A server supply slides into a cage and must lock there by itself. This part locks it and is freed by a thumb. Datum: module front x = 0 (inward negative), side wall's outer face y = 0, underside z = 0.

- Wall 0.76 mm thick, with 3.1 mm rivet holes at x −34.9 and −25.7, z 35.3, and a slot x −15.8 to −3, z 30.9 to 32.8.
- Cage window beyond the wall: x −25 to −5, z 29.5 to 33.5. Stand 1.5 to 3 mm out from the wall's outer face into it.
- Hold 100 N of outward pull.
- Go flush under less than 20 N, pressed inward near x 17; return unaided.
- Front panel leaves y up to 6.2 free above z 31.
- A push-on thumb pad takes a blade 17 mm high, z 21.5 to 38.5, ending at x 22. It needs a catch against its ledge at x 15.1, z 23 to 31.
- 20,000 a year, indoors, 0 to 50 °C.

Spring, catch and lever are one leaf of 0.6 mm 420 stainless strip lying on the wall's inside. It is stamped soft, then hardened and tempered: about 6 N at the pad puts some 800 MPa into the bending zone, and soft strip would take a set.

The barb is folded out through the slot and stands 1.6 mm proud. Its ramp, 8.8 mm long, lifts it over the cage's edge going in; its square front face blocks the way out.

The leaf bends in a waist 4.7 mm high between rivets and barb, with rounded corners that keep the strain away from the fold. A 100 N pull gives 35 MPa of compression there and 206 MPa from the 4.55 mm offset.

In front the leaf widens to the 17 mm blade. A lanced tooth, raised 10 degrees, stands 0.7 mm out and stops the pad from coming off.

CAD program (CadQuery, mm):

```python
"""Latch."""

import cadquery as cq

T = 0.76  # 22 gauge sheet
RELIEF = 1

LEAF_T, LEAF_R, LEAF_X, LEAF_Z = 0.6, 0.9, (-39, 22), (31.6, 38.5)
RIVETS = [(x, 35.3) for x in (-34.9, -25.7)]
RIVET_D = 3
BARB_X = (-15.2, -5.4)
BARB_OUT = 1.6
WAIST_X, WAIST_Z, WAIST_R = -20, 33.8, 1.5  # the leaf bends here, clear of the barb's fold
PADDLE_X, PADDLE_Z = (4.2, 6.5), 21.5
CATCH_X, CATCH_Z, CATCH_L, CATCH_W, CATCH_RISE = 17.2, 27, 4, 5, 10  # lanced tooth inside the pad
LATCH_ROOT = -23.4

low, high = LEAF_Z
leaf = (
    cq.Workplane("XZ", origin=(0, T, 0))
    .polyline([
        (LEAF_X[0], low), (PADDLE_X[0], low), (PADDLE_X[1], PADDLE_Z),
        (LEAF_X[1], PADDLE_Z), (LEAF_X[1], high), (LEAF_X[0], high),
    ])
    .close()
    .extrude(-LEAF_T)
    .edges("|Y")
    .fillet(1)
)

x0, x1, top = BARB_X[0] - RELIEF, BARB_X[1] + RELIEF, low + LEAF_T + LEAF_R
openings = (
    cq.Workplane("XZ")
    .moveTo((x0 + x1) / 2, (low + top) / 2)
    .rect(x1 - x0, top - low)
    .pushPoints(RIVETS)
    .circle(RIVET_D / 2 + 0.05)
    .moveTo(CATCH_X, CATCH_Z)
    .rect(CATCH_L, CATCH_W)
    .extrude(2 * T, both=True)
)

y = T + LEAF_T / 2
inside, outside = low + LEAF_T / 2, low - LEAF_T / 2
barb = (
    cq.Workplane("YZ", origin=(x0, 0, 0))
    .moveTo(T, low + 3)
    .lineTo(T, inside + LEAF_R)
    .tangentArcPoint((T - LEAF_R, inside), relative=False)
    .lineTo(-BARB_OUT, inside)
    .lineTo(-BARB_OUT, outside)
    .lineTo(T - LEAF_R, outside)
    .tangentArcPoint((T + LEAF_T, inside + LEAF_R), relative=False)
    .lineTo(T + LEAF_T, low + 3)
    .close()
    .extrude(BARB_X[1] - x0)
)

# round reliefs at both ends of the barb; the rear one runs out toward the rivets
rear_relief = (
    cq.Workplane("XZ", origin=(0, BARB_OUT, 0))
    .polyline([(LATCH_ROOT, low), (BARB_X[0], low - 3), (BARB_X[0], WAIST_Z), (WAIST_X, WAIST_Z)])
    .close()
    .extrude(2 * BARB_OUT)
    .edges("|Y")
    .edges(">Z")
    .fillet(WAIST_R)
)
front_relief = (
    cq.Workplane("XZ", origin=(0, BARB_OUT, 0))
    .moveTo(x1, low)
    .slot2D(2 * (WAIST_Z - low), 2 * RELIEF, 90)
    .extrude(2 * BARB_OUT)
)

# lead-in ramp
ramp = (
    cq.Workplane("XY", origin=(0, 0, low - LEAF_T))
    .polyline([(BARB_X[0], 0.1), (BARB_X[0], -BARB_OUT), (BARB_X[1] - 1, -BARB_OUT)])
    .close()
    .extrude(2 * LEAF_T)
)

catch = (
    cq.Workplane("XY")
    .box(CATCH_L + 0.1, LEAF_T, CATCH_W)
    .translate((-(CATCH_L + 0.1) / 2, 0, 0))
    .rotate((0, 0, 0), (0, 0, 1), CATCH_RISE)
    .translate((CATCH_X + CATCH_L / 2 + 0.1, y, CATCH_Z))
)

result = (
    leaf.cut(openings)
    .union(barb)
    .cut(rear_relief)
    .cut(front_relief)
    .cut(ramp)
    .union(catch)
)
```
